Pawls and a small hook in a hand-charged spring mechanism each need a pivot on a steel plate, two on 3 mm plates and one on a 4 mm plate. One design should do for all.

The pawl is 3 thick, bored 6, and its middle runs 9 from the plate. A torsion spring of three turns, 9.5 inside, lies between plate and pawl and needs something to sit on. The next part stands 14 from the plate's face. Behind the plate nothing may stand proud. The ratchet carries 16 N m at a radius of 24, and the pawl passes all of that to its pivot. The pawl must be removable, the pivot need not be. Greased, 10,000 operations. 75,000 a year.

The pawl pushes with 16 / 0.024 = 670 N, 9 mm away from a thin plate, so tilting is the problem. A collar of 9 diameter and 7.4 long stands on the plate, and turns the 6 N m into a pull of about 1.3 kN on the tenon behind it. On 6 mm diameter that is 47 MPa. The same collar sets the pawl's distance and carries the spring's coils with 0.5 of play.

The stud is permanent, so it is riveted: the 6 mm tenon is spun into a countersink, flush at the back of a 3 mm plate, with no nut to work loose. That wants soft steel, and C10C wire heads and rivets well. The tenon reaches 3 from the plate's face in all three places. So the 3 mm plates are countersunk 1.2 deep and the 4 mm plate 2.2, where the same head lies 1 below the back.

The journal is 5.94 for the pawl's bore. Its root, 1.6 from the pawl's middle, sees about 50 MPa. A groove of 5 takes an E-clip, and is rolled, so the stud never sees a lathe. It ends 12.85 from the plate, 1.15 short of the next part.

The part in build123d (millimetres):

```python
"""Pawl stud."""

from functools import cache
from build123d import *

PLATE = 3
PLAY = 0.2
RUN = 0.06
RIVET_SINK = 1.2
PAWL_T = 3
PAWL_COLLAR = 7.4
PAWL_TENON = 6


def outline(*corners):
    """A polygon of corners (u, v), or (u, v, radius) where they are rounded."""
    if sum(p[0] * q[1] - q[0] * p[1] for p, q in zip(corners, corners[1:] + corners[:1])) < 0:
        corners = corners[::-1]
    with BuildSketch(mode=Mode.PRIVATE) as sketch:
        Polygon(*[c[:2] for c in corners], align=None)
        for corner in corners:
            if corner[2:]:
                fillet(sketch.vertices().sort_by_distance((*corner[:2], 0))[0], corner[2])
    return sketch.sketch


def stepped(start, *steps, bore=0, edge=0.4):
    """A turned shape along z: steps (diameter, z of its end), with both ends chamfered."""
    corners, z = [], start
    for d, end in steps:
        corners += [(d / 2, z), (d / 2, end)]
        z = end
    (a, _), (b, _) = corners[0], corners[-1]
    if edge:
        corners = [(a - edge, start), (a, start + edge), *corners[1:-1], (b, z - edge), (b - edge, z)]
    revolve(Plane.XZ * outline((bore / 2, start), *corners, (bore / 2, z)), Axis.Z)


def riveted(blank, d, *steps):
    """A stud whose tenon of diameter d is spun into a countersink, flush with the back of a 3 mm plate; the blank's tenon is longer by that metal."""
    flare = RIVET_SINK ** 2 * (6 * d + 4 * RIVET_SINK) / (3 * d * d)
    stepped(-PLATE - flare * blank, (d, 0), *steps)
    if not blank:
        with Locations((0, 0, RIVET_SINK / 2 - PLATE)):
            Cone(d / 2 + RIVET_SINK, d / 2, RIVET_SINK)


CLIPS = {5: (11, 0.7), 6: (12, 0.7), 8: (16, 1), 9: (18.5, 1.1)}


def clip_end(d, groove, at, land=1.5):
    """Steps of a journal that ends at an E-clip."""
    width = CLIPS[groove][1] + 0.05
    return (d - RUN, at), (groove, at + width), (d - RUN, at + width + land)


@cache
def make_pawl_stud(blank=False):
    with BuildPart() as stud:
        riveted(blank, PAWL_TENON, (9, PAWL_COLLAR), *clip_end(6, 5, PAWL_COLLAR + PAWL_T + PLAY))
    return stud.part


result = make_pawl_stud()
```
